Six countersunk M4 screws round a robot's elbow would collect dirt, and the arm is wiped down daily, so a removable cover has to go over them. They lie in a recessed seat 81.6 mm in diameter and 11 mm wide, measured from the link's end face; a shoulder 84 mm across closes one side, and 1 mm beyond the end face an 86 mm drum turns against the link. A technician must be able to pull the cover off the screws, over the edge of that drum, without tools, and 100 covers are needed a year.

A closed elastic ring needs no fastener and leaves no joint for dirt. Silicone stands daily wiping and stretches easily, and a simple mould gives smooth faces all round.

The bore is 80.5 mm, 1.1 mm under the seat, so the ring sits with 1.4 % stretch and stays put. To pass the edge of the 86 mm drum it has to open by about 7 %, which fingers can do.

It is 10.5 mm wide in an 11 mm seat. Pushed against the shoulder, it stays 1.5 mm away from the turning drum. The shoulder on one side and the drum on the other keep it from wandering off.

At 2 mm thick in a 1.2 mm deep seat it stands about 0.8 mm proud, so there is an edge to get hold of.

The model, in OpenSCAD:

```openscad
// Elbow band. z = 0 lies against the seat's shoulder, 11 mm from the link's end face, and +z leads to the drum.

$fn = 192;
eps = 0.01;

BAND_T = 2;
BAND_SEAT = 1.2;
BAND_STRETCH = 1.1;

// Elbow socket
od = 84;
depth = 11;

// The diameter that a socket's screws are sunk into.
seat_d = od - 2 * BAND_SEAT;

module ring(inner, outer, z0, z1) {
    translate([0, 0, z0])
        difference() {
            cylinder(d = outer, h = z1 - z0);
            translate([0, 0, -eps])
                cylinder(d = inner, h = z1 - z0 + 2 * eps);
        }
}

// Smaller than its seat; stretched on, it lies captive between the seat's shoulder and the next housing.
module band() {
    bore = seat_d - BAND_STRETCH;
    ring(bore, bore + 2 * BAND_T, 0, depth - 0.5);
}

band();
```
